- Catch the condensate that drips from a cooling coil in an incubator chamber, and lead it to the drain.
- Positions: x from the chamber's centreline, y from the cabinet's front face, z up from the chamber floor.
- The coil spans x = ±122 mm and y = 604 to 644. Water also runs down the sides of the air duct round it, at x = ±136. The duct ends at z = 55.
- The drain is a hole of 10.7 mm bore in the floor at (-190, 610). Liquid spilt on the floor must still reach it.
- The chamber's rear wall, of stainless 304, has its face at y = 645 and meets the floor in a 12 mm radius. The gutter may be welded to it.
- A removable baffle stands in front, with its rear face at y = 576.2.
- The water is cold and may carry ethanol or spilt medium.
- 600 a year.

Water has to run sideways to a drain that lies beyond the duct. The gutter is therefore a straight shallow V, 327 mm long, welded on at a slope of 2 degrees, which gives 327 × sin 2° = 11 mm of fall. Its high end reaches about 3 mm past the duct's right side.

The valley lies at y = 610, in line with the drain, and the low end stops just over the bore. There it hangs 4 mm above the floor, so a spill can flow underneath to the same hole.

The rear side of the V climbs 14 mm before it turns up into a flat flange. That puts the flange above the wall's 12 mm corner radius, where it lies flat for welding. The front edge stays 3 mm behind the baffle, which can come out freely.

Two bends in laser-cut 1.21 mm stainless 304 make the whole shape. It welds to the wall without a change of metal and stays wet without rusting.

CAD program (OpenSCAD, mm):

```openscad
// Gutter, drawn level: x runs from its low end, y from the cabinet's front face, z from the underside of the valley.
// In the chamber the low end sits at x = -187, 4 above the floor, and the other end is tipped up by 2 degrees.

$fn = 96;

LINER_T = 1.21;
BAFFLE_Y = 575;
REAR = 645;
DUCT_Y = BAFFLE_Y + LINER_T;
DRAIN = [-190, 610];
GUTTER = [[DUCT_Y + 3, 13], [DRAIN[1], 0], [REAR, 14], [REAR, 28]];  // y and height of its section
GUTTER_L = 327;

// unit normal to the left of the line from a to b
function normal(a, b) = let (d = b - a) [-d[1], d[0]] / norm(d);

left = [for (i = [0 : len(GUTTER) - 2]) normal(GUTTER[i], GUTTER[i + 1])];

// arc of radius r at bend k; the inner radius of the sheet is LINER_T
function bend(k, r) =
    let (
        m = left[k - 1],
        n = left[k],
        centre = GUTTER[k] + (m + n) * 2 * LINER_T / (1 + m * n),
        a = atan2(m[1], m[0]),
        b = atan2(n[1], n[0]),
        steps = ceil($fn * (b - a) / 360)
    )
    [for (i = [0 : steps])
        let (w = a + (b - a) * i / steps)
        centre - r * [cos(w), sin(w)]];

// one face of the sheet, at a depth from its underside
function face(depth) = [
    GUTTER[0] + depth * left[0],
    each bend(1, 2 * LINER_T - depth),
    each bend(2, 2 * LINER_T - depth),
    GUTTER[3] + depth * left[2]
];

function reversed(v) = [for (i = [len(v) - 1 : -1 : 0]) v[i]];

module section() {
    polygon(concat(face(0), reversed(face(LINER_T))));
}

rotate([90, 0, 90])
    linear_extrude(height = GUTTER_L)
        section();
```
